This is the piston of a double-acting grab cylinder: 90 mm bore, 250 bar working and 300 bar peak, 198 mm stroke.

The rod's end is given. From its tip there is an M33 × 2 thread for 23 mm, a 4 mm relief, then a 34.9 mm seat with an O-ring, up to a shoulder 43 mm from the tip. The piston must bear on that shoulder and must not work loose. The rod pulls with up to 132 kN.

When the cylinder is fully in, the piston stops against a raised face, 50 mm in diameter, on the cylinder's base. The 8 mm oil port enters the bore with its centre 8 mm beyond that face and must not be shut off. Between this face and the gland there are 244 mm. Side loads occur at full stroke. Seals have to be replaceable. 150 a year.

The stroke leaves 46 mm for the piston, and I use 44. The rod's tip then lies 1 mm inside, so the piston and not the rod meets the stop.

It is turned from C45, with the grooves and the rod seat cut in one chucking to keep them concentric. The body is 89.5 mm and never touches the bore. Two 8.1 mm grooves hold guide tape for the side load, with a 6.3 mm groove for a double-acting seal between them.

The first 11 mm is a 76 mm nose. It leaves a ring of space in front of the port, so oil gets in when the piston is against its stop.

The thread ends inside the rod's relief, so the piston seats on the shoulder before the thread runs out. Four 10 mm holes on a 62 mm circle take a pin socket for 700 Nm and lie outside the 50 mm stop face. An M6 set screw through the nose locks the thread.

The model, in build123d:

```python
"""Piston. z = 0 is the nose, which bottoms on the base."""

from math import cos, radians, sin
from build123d import *

M6 = 6
BORE = 90
PISTON_L = 44
PISTON_D = 89.5
NOSE_D = 76
NOSE_L = 11
PISTON_LOCK = 5.5
BAND_T, BAND_W, PISTON_BANDS = 1.5, 8.1, (13, 31.8)  # guide tape
SEAL_AT, SEAL_W, SEAL_ROOT = 23.3, 6.3, 74.5  # piston seal groove to ISO 7425-1
ROD_THREAD = 33
ROD_SEAT_D = 35
ROD_SEAT_L = 16
PISTON_HOLE_D, PISTON_HOLE_DEPTH, PISTON_CIRCLE = 10, 10, 62  # for a four-pin socket: the piston is done up to 700 Nm


def polar(r, angle, about=(0, 0)):
    return about[0] + r * cos(radians(angle)), about[1] + r * sin(radians(angle))


PISTON_HOLES = [polar(PISTON_CIRCLE / 2, angle) for angle in range(45, 360, 90)]
UP = (Align.CENTER, Align.CENTER, Align.MIN)


def half_section(*points):
    """Half the section of a round piece, from (diameter, z) points."""
    with BuildSketch(Plane.XZ) as sketch:
        Polygon(*[(d / 2, z) for d, z in points], align=None)
    return sketch.sketch


def groove(start, width, face_d, root_d):
    return (face_d, start), (root_d, start), (root_d, start + width), (face_d, start + width)


band_root, seat = BORE - 2 * BAND_T, PISTON_L - ROD_SEAT_L - 1
section = half_section(
    (ROD_THREAD, 0), (NOSE_D, 0), (NOSE_D, NOSE_L), (PISTON_D, NOSE_L),
    *groove(PISTON_BANDS[0], BAND_W, PISTON_D, band_root), *groove(SEAL_AT, SEAL_W, PISTON_D, SEAL_ROOT), *groove(PISTON_BANDS[1], BAND_W, PISTON_D, band_root),
    (PISTON_D, PISTON_L - 2), (PISTON_D - 4, PISTON_L), (ROD_SEAT_D + 2, PISTON_L), (ROD_SEAT_D, PISTON_L - 2), (ROD_SEAT_D, seat), (ROD_THREAD, seat),
)
with BuildPart() as piston:
    revolve(section, Axis.Z)
    with Locations(*PISTON_HOLES):
        Cylinder(PISTON_HOLE_D / 2, PISTON_HOLE_DEPTH, align=UP, mode=Mode.SUBTRACT)
    with Locations(Pos(0, 0, PISTON_LOCK) * Rot(0, 90, 0)):
        Cylinder(M6 / 2, BORE, align=UP, mode=Mode.SUBTRACT)

result = piston.part
```
